6,000 of these spacers are needed a year, two for each ball screw support. Each slides by hand onto a 10 h6 journal and turns with it at up to 3,000 rpm, passing the clamping force to a bearing's inner ring while a seal runs on its outside. From the bearing's face, a 12 x 20 x 4 mm seal occupies 0.8 to 4.8 mm, or lies up to 0.5 mm further out with narrow bearings. Its lip touches at 1.8 to 2.3 mm and measures 11.4 mm across when free. The far end meets either the screw's shoulder or a locknut, and both must stay clear of the seal. The screw leaves at most 6 mm of length for each spacer. Clamping takes 2,700 N, and thrust can add up to 1,900 N. Either end may face the bearing, and the spacer is pushed through the lip at assembly.

A thin ring has to carry 4,600 N at worst and give a rubber lip a lasting track. The seal sets the outside at 12 mm. The bore is 10.05 mm, to slide on the journal, so the wall is just under 1 mm.

Between its edge breaks, each end keeps a flat from 10.45 to 11.53 mm, which is 18.6 mm². Against the nut the pressure reaches 247 MPa, and against the bearing, whose bore has rounded edges, it is higher. Hardened C45 carries that with ample margin and resists wear under the lip.

A length of 5.5 mm puts the far end 0.7 mm beyond the seal, or 0.2 mm with narrow bearings. Both ends have a 20 degree lead-in, 0.2 mm deep, so the collar fits either way round. It starts at 11.6 mm, slightly over the free lip, because a smaller start would narrow the loaded flat. The lip's sloping flank can ride up that step of 0.1 mm a side, but a sharp edge would cut it. So at both ends I round this edge to a 0.05 mm radius, and it must be greased before the collar is pushed in. Rounding takes 1.3 mm² from the flat, which the pressure above allows for.

I turn it from bar, harden it, then grind the bore, outside and ends, since the ends must be parallel to clamp the bearing true. Last, I round the edge of both lead-ins with fine abrasive while the collar turns, because grinding leaves it sharp.

CAD program (build123d, mm):

```python
"""Collar."""

from math import radians, tan
from build123d import *

JOURNAL_D = 10  # takes the h6 journal of a screw end 10
LAND = 12
COLLAR_L = 5.5
COLLAR_BORE = JOURNAL_D + 0.05  # slides on the standard journal by hand
COLLAR_EDGE = 0.2
LEAD_ANGLE = 20  # lead-in for the seal's lip, at both ends
LEAD_L = COLLAR_EDGE / tan(radians(LEAD_ANGLE))
LEAD_ROUND = 0.05  # where the lead-in starts, made after grinding: a sharp edge would cut the lip


def rim(part, diameter, z):
    """The circular edge of this diameter at this height."""
    circles = part.edges().filter_by(GeomType.CIRCLE).filter_by_position(Axis.Z, z - 0.01, z + 0.01)
    return circles.filter_by(lambda edge: abs(2 * edge.radius - diameter) < 0.01)


with BuildPart() as sleeve:
    with BuildSketch(Plane.XZ):
        Polygon((0, 0), (LAND / 2 - COLLAR_EDGE, 0), (LAND / 2, LEAD_L), (LAND / 2, COLLAR_L - LEAD_L),
                (LAND / 2 - COLLAR_EDGE, COLLAR_L), (0, COLLAR_L), align=None)
    revolve(axis=Axis.Z)
    Hole(COLLAR_BORE / 2)
    chamfer(rim(sleeve, COLLAR_BORE, 0) + rim(sleeve, COLLAR_BORE, COLLAR_L), COLLAR_EDGE)
    fillet(rim(sleeve, LAND - 2 * COLLAR_EDGE, 0) + rim(sleeve, LAND - 2 * COLLAR_EDGE, COLLAR_L), LEAD_ROUND)

result = sleeve.part
```
